A slipping clutch between knob and nut limits the clamp force in a thermal cycler's lid to what 0.42 N m gives, and this rotor is its driven half, 1,500 a year. From the nut's axis, and up from the lid frame's top, it sits on a 15.94 mm journal with flats 14 mm apart, below a clip at 7.1 mm, inside a detent ring of 42 mm bore and twelve notches that must rest on it at 1.3 mm. Two opposite 4 mm balls, centres at 19.8 mm radius and 3.4 mm height, press into the notches with 11 N from springs 3.9 mm across, 11.1 mm long and 3.5 N/mm, which touch the balls 1.4 mm inside their centres; at any notch a 3 mm pin at 17 mm radius, pushed down to 5.1 mm, must lock knob and rotor.

The rotor has to let two balls slide freely and still pass on the torque. Acetal is slippery and stiff enough for both, and injection moulding forms all the holes at once, with two slides for the ball bores.

The bores are 4.2 mm across at their closed ends, at 10.5 mm radius, and widen slightly outward. That leaves each spring 7.9 mm, so it presses with (11.1 - 7.9) x 3.5 = 11 N. They lie opposite each other, so the balls' forces balance on the nut. The ring closes their outer ends and rests on two lugs 1.1 mm high.

The central hole has two flats, 14.1 mm apart, which turn the nut.

Twelve blind holes, 3.6 mm across and 30 degrees apart, match the notches, so the pin finds one at every click. They are 1.9 mm deep, and their floors stop the pin.

The underside is hollowed round the hub, but for a bar that holds the bores. This leaves a 3.6 mm web instead of a solid 6.8 mm disc, which would sink as it cools.

The model, in CadQuery:

```python
"""Clutch rotor. Keyed to the nut; holds two sprung balls, carries the detent ring on two lugs, and has a hole for the override pin at every click.

z = 0 is the rotor's underside, 0.2 mm above the lid frame's top; only ROTOR_Z and PIN_Z count from the bench under the cycler.
"""

import math
import cadquery as cq

NUT_D = 16
NUT_FLATS = 14
BORE_R = 21
KNOB_TURN = 15
ROTOR_Z = 204.2
ROTOR_H = 6.8
ROTOR_LUG = 1.1
BALL_D = 4
BALL_Z = 3.2
SEAT_R = 10.5
NOTCHES = 12
PIN_D = 3
PIN_R = 17
PIN_Z = 211.6
PIN_STROKE = 2.5


def tan(angle):
    return math.tan(math.radians(angle))


def turned(points):
    """A half section (r, z), revolved."""
    return cq.Workplane("XZ").polyline(points).close().revolve(360, (0, 0, 0), (0, 1, 0))


def drafted(size, r, z0, z1, draft=1):
    """A rounded block of this size at z0 that narrows toward z1."""
    less = abs(z1 - z0) * tan(draft)
    start = cq.Sketch().rect(size[0], size[1]).vertices().fillet(r)
    end = cq.Sketch().rect(size[0] - 2 * less, size[1] - 2 * less).vertices().fillet(r)
    return (
        cq.Workplane("XY")
        .placeSketch(
            start.moved(cq.Location(cq.Vector(0, 0, z0))),
            end.moved(cq.Location(cq.Vector(0, 0, z1))),
        )
        .loft(ruled=True)
    )


def peg(d, z0, z1, draft=0.75):
    """A round boss or core pin, d across at z0, that narrows toward z1."""
    return turned([(0, z0), (d / 2, z0), (d / 2 - abs(z1 - z0) * tan(draft), z1), (0, z1)])


def ball_bores(length=12):
    bore = peg(BALL_D + 0.2, 0, length, -0.5).rotate((0, 0, 0), (0, 1, 0), 90)
    return bore.translate((SEAT_R, 0, BALL_Z)).mirror("YZ", union=True)


r, web = BORE_R - 0.35, ROTOR_H - 3.6

lugs = (
    cq.Workplane("XY")
    .circle(BORE_R + 2)
    .circle(r - 1)
    .extrude(ROTOR_LUG)
    .intersect(cq.Workplane("XY").rect(20, 50).extrude(ROTOR_LUG))
)
nut = (
    cq.Workplane("XY")
    .circle(NUT_D / 2 + 0.05)
    .extrude(ROTOR_H)
    .intersect(cq.Workplane("XY").rect(20, NUT_FLATS + 0.1).extrude(ROTOR_H))
)
pin_holes = (
    cq.Workplane("XY", origin=(0, 0, PIN_Z - PIN_STROKE - ROTOR_Z))
    .polarArray(PIN_R, KNOB_TURN, 360, NOTCHES)
    .circle(PIN_D / 2 + 0.3)
    .extrude(ROTOR_H)
)

result = (
    turned([(0, 0), (SEAT_R - 0.2, 0), (SEAT_R, web), (r - 2.2, web), (r - 2, 0), (r, 0), (r - 0.1, ROTOR_H), (0, ROTOR_H)])
    .union(lugs)
    .union(drafted((2 * r - 2, 7.2), 0.5, ROTOR_H - 1, 0))
    .cut(nut)
    .cut(pin_holes)
    .cut(ball_bores())
)
```
